- Fixes an upright mast to a steel crossbar that slowly rises and sinks. The mast holds up a sealant hose.
- Datum: the mast's axis on the crossbar's top face.
- Mast: steel tube, 25 mm outside, 2 mm wall, 1580 mm long.
- Crossbar: 70 mm wide and 20 mm thick, with two M8 threads, 30 mm to either side of the axis along the bar.
- Also on the bar: screw heads, 16 mm across, at 80 mm to either side.
- Load: the hose pulls with up to 20 N at the top of the mast, mostly across the bar.
- The mast must come off for transport.
- 60 a year.

The mast is a long lever: 20 N at 1.59 m makes 32 N·m at its foot, mostly across the bar. The foot needs width in that direction, and the bar offers 70 mm.

I take a flat plate of S235, 90 × 60 mm, laser-cut with 6 mm corner radii. The tube is welded upright on its middle, and two 9 mm holes take the M8 screws, so the mast comes off with them. Along the bar the plate ends 27 mm before the neighbouring screw heads.

When the hose pulls, the plate leans on its long edge, 30 mm from the screws. They share 32 / 0.030 = 1070 N, little for M8.

The long edge is pressed with as much, 17.5 mm outside the tube. At 8 mm thickness that bends the plate with 1070 × 17.5 / 960 = 20 MPa. The thickness also keeps the plate flat under the weld.

The model, in OpenSCAD:

```openscad
// Mast foot.

$fn = 96;

CLEAR_8 = 9;
MAST_FOOT_T = 8;
MAST_SCREWS = 60;
FOOT = [90, 60];
FOOT_R = 6;
eps = 0.01;

module plate(size, t, r) {
    linear_extrude(t)
        offset(r)
            square([size[0] - 2 * r, size[1] - 2 * r], center = true);
}

// Two screws about a middle, side by side.
module pair(pitch) {
    for (s = [-1, 1])
        translate([s * pitch / 2, 0, 0])
            children();
}

difference() {
    plate(FOOT, MAST_FOOT_T, FOOT_R);
    pair(MAST_SCREWS)
        translate([0, 0, -eps])
            cylinder(d = CLEAR_8, h = MAST_FOOT_T + 2 * eps);
}
```
